- The sliding face of an air valve: two plastic slides run on it and connect its ports.
- Datum: cavity floor, z up. The cavity is 52 long (x = ±26) and runs from y = -17 to 24.5, with 4.5 mm corners. The sliding face must lie at z = 3.8.
- Main air wells in the floor: slots 8 wide at x = -12, 0 and 12, each open at least from y = -7 to 7. Each needs about 70 mm² of opening.
- Main slide: 30 × 21 foot with 6 mm lands, moving 6 mm each way along x. A port must be narrower than a land.
- Pilot holes, 3 mm, at x = -11, 0 and 11, y = 17.
- A 1.5 mm rubber seal under the plate keeps supply air out of the wells and pilot holes, with windows round them. It lies in a recess in the floor, 1.25 mm deep, x = ±18.5, y = -11 to 24.5; outside the recess the plate rests on metal.
- Four M3 countersunk screws into the floor at x = ±21, y = ±11. The main slide passes over them.
- 7 bar air, often wet, a little grease.
- 5,000 a year.

Plastic slides seal only on a flat, smooth face that wet air won't pit, so the plate is 304 stainless. It is laser-cut from 4 mm sheet, then ground and lapped to 3.8 mm.

The main ports are slots 5.5 × 14 mm. That gives 70 mm² and stays half a millimetre narrower than the slide's lands, so supply and exhaust are never joined. The slots are also wider than the plate is thick, which the laser cuts cleanly. The 3 mm pilot holes are not, so they are drilled.

The outline is 51 × 40.5 mm, half a millimetre clear of the cavity all round; the screws locate it. Their 90° countersinks are 7 mm across, slightly more than the heads, so the heads sit about 0.14 mm below the face and the slide passes over them without catching.

The part in build123d (millimetres):

```python
"""Port plate. ."""

from build123d import *

CAVITY_L = 52
CAVITY_Y = (-17, 24.5)
CAVITY_R = 4.5
PLATE_T, PLATE_SINK, PLATE_HOLE, PLATE_SCREWS = 3.8, 7, 3.4, [(x, y) for x in (-21, 21) for y in (-11, 11)]
PLATE_L = CAVITY_L - 1
PLATE_Y = (CAVITY_Y[0] + 0.5, CAVITY_Y[1] - 0.5)
PORT_D = 5.5
PORT_L = 14
PORT_PITCH = 12
PILOT_D = 3
PILOT_PITCH = 11
PILOT_Y = 17
PORTS, PILOT_PORTS = [(k * PORT_PITCH, 0) for k in (-1, 0, 1)], [(k * PILOT_PITCH, PILOT_Y) for k in (-1, 0, 1)]  # left, exhaust, right
CUT = Mode.SUBTRACT


def outline(*corners):
    """A polygon; a third number rounds that corner."""
    with BuildSketch() as s:
        with BuildLine():
            Polyline([c[:2] for c in corners], close=True)
        make_face()
        for c in corners:
            if len(c) == 3:
                fillet(s.vertices().sort_by_distance(c[:2])[0], c[2])
    return s.sketch


def panel(length, ys, radius):
    """A rounded rectangle, centred in x, between two values of y."""
    return outline(*[(s * length / 2, y, radius) for s, y in ((-1, ys[0]), (1, ys[0]), (1, ys[1]), (-1, ys[1]))])


with BuildPart() as p:
    with BuildSketch():
        add(panel(PLATE_L, PLATE_Y, CAVITY_R))
        with Locations(*PORTS):
            SlotOverall(PORT_L, PORT_D, rotation=90, mode=CUT)
        with Locations(*PILOT_PORTS):
            Circle(PILOT_D / 2, mode=CUT)
    extrude(amount=PLATE_T)
    with Locations(*[(x, y, PLATE_T) for x, y in PLATE_SCREWS]):
        CounterSinkHole(PLATE_HOLE / 2, PLATE_SINK / 2, counter_sink_angle=90)

result = p.part
```
